A rope balancer's 4 mm wire rope turns from its drum down to the load over this wheel.

- Rope: pull 645 N, wrap 97°, so 966 N on the axle. Speed up to 0.75 m/s. The line of the rope runs 36 mm from the axle's centre.
- The hanging rope can swing 15° to either side.
- Bearing: sealed 6001, 28 mm outside and 8 mm wide, centred on the rope's plane. Its outer ring turns with the wheel.
- Room: 28 mm between the bracket's cheeks; a keeper sleeve 9 mm across stands 46 mm from the axle's centre.
- Open workshop air, no regular greasing.
- Quantity: 500 a year.

The wheel is turned from acetal rod. Acetal needs no grease or coating and is kind to the rope. The pressure under the rope is modest: 645 N / (36 × 4 mm) = 4.5 MPa.

The groove has a radius of 2.15 mm for the 4 mm rope. Its flanks open at 20° each, which is too little for a rope swung 15° to the side. Such a rope passes the rim √(40² − 36²) = 17.4 mm below the axle's centre, with its middle 17.4 × tan 15° = 4.7 mm to the side, while the flanks reach only 3.7 mm to each side there. So it bears on the groove's mouth, where a sharp edge would wear it. Both edges are therefore rounded to a radius of 3 mm. That opens the mouth to 3.7 + 3 / tan 55° = 5.8 mm on each side, and the swung rope leans on a rounding. The groove is 6 mm deep from root to rim. That makes the rim 80 mm across and leaves 1.5 mm to the keeper sleeve, too little for a slack rope to slip through.

The outer ring turns, so it is pressed in: the seat is 27.9 mm for a 28 mm bearing. Acetal relaxes in time, so the press isn't trusted alone. A 3 mm thick shoulder stops the bearing on one side, and a groove for a standard 28 mm circlip holds it on the other. The wheel is 14 mm wide, which gives room for both.

The model, in FreeCAD:

```python
"""Upper sheave."""

import math
import FreeCAD as App
import Part
from FreeCAD import Vector

B6001 = (12, 28, 8)
TIGHT = 0.01
LEAD = 0.5  # lead-in chamfer
ROPE = 4
GROOVE_R = 2.15
SHEAVE_R = 36
SHEAVE_W = 14
SHEAVE_DEEP = 6
SHEAVE_FLARE = 20
MOUTH_R = 3  # a rope swung to the side leans on the groove's mouth


def section(points):
    """Half the section of a round piece: (diameter, z) or (diameter, z, corner radius)."""
    corners = [Vector(p[0] / 2, 0, p[1]) for p in points]
    edges = []
    last = corners[-1]
    for i, p in enumerate(points):
        corner = corners[i]
        if len(p) > 2 and p[2] > 0:
            back = (corners[i - 1] - corner).normalize()
            ahead = (corners[i + 1] - corner).normalize()
            half_angle = back.getAngle(ahead) / 2
            inward = (back + ahead).normalize()
            start = corner + back * (p[2] / math.tan(half_angle))
            middle = corner + inward * (p[2] / math.sin(half_angle) - p[2])
            end = corner + ahead * (p[2] / math.tan(half_angle))
            edges.append(Part.LineSegment(last, start).toShape())
            edges.append(Part.Arc(start, middle, end).toShape())
            last = end
        else:
            edges.append(Part.LineSegment(last, corner).toShape())
            last = corner
    return Part.Face(Part.Wire(edges))


CIRCLIP = (29.4, 1.2)  # DIN 472 for a bore of 28: groove, thickness
CIRCLIP_END = B6001[2] / 2 + CIRCLIP[1] + 0.1


def sheave_outline(radius, tight):
    """Rim and bore of a sheave for a rope line of that radius."""
    root, half = radius - ROPE / 2, SHEAVE_W / 2
    apex = root + GROOVE_R - GROOVE_R / math.sin(math.radians(SHEAVE_FLARE))
    mouth, rim = (root + SHEAVE_DEEP - apex) * math.tan(math.radians(SHEAVE_FLARE)), 2 * (root + SHEAVE_DEEP)
    outside = [(rim - 2 * LEAD, -half), (rim, LEAD - half), (rim, -mouth, MOUTH_R), (2 * apex, 0, GROOVE_R), (rim, mouth, MOUTH_R), (rim, half - LEAD), (rim - 2 * LEAD, half)]
    seat = B6001[1] - tight
    groove = [(seat, CIRCLIP_END), (CIRCLIP[0], CIRCLIP_END), (CIRCLIP[0], B6001[2] / 2), (seat, B6001[2] / 2)]
    return outside, [(seat + 2 * LEAD, half), (seat, half - LEAD), *groove, (seat, -B6001[2] / 2), (B6001[1] - 4, -B6001[2] / 2), (B6001[1] - 4, -half)]


UPPER_SHEAVE = sheave_outline(SHEAVE_R, 10 * TIGHT)
points = sum(UPPER_SHEAVE, [])

result = section(points).revolve(Vector(0, 0, 0), Vector(0, 0, 1), 360)
Part.show(result)
```
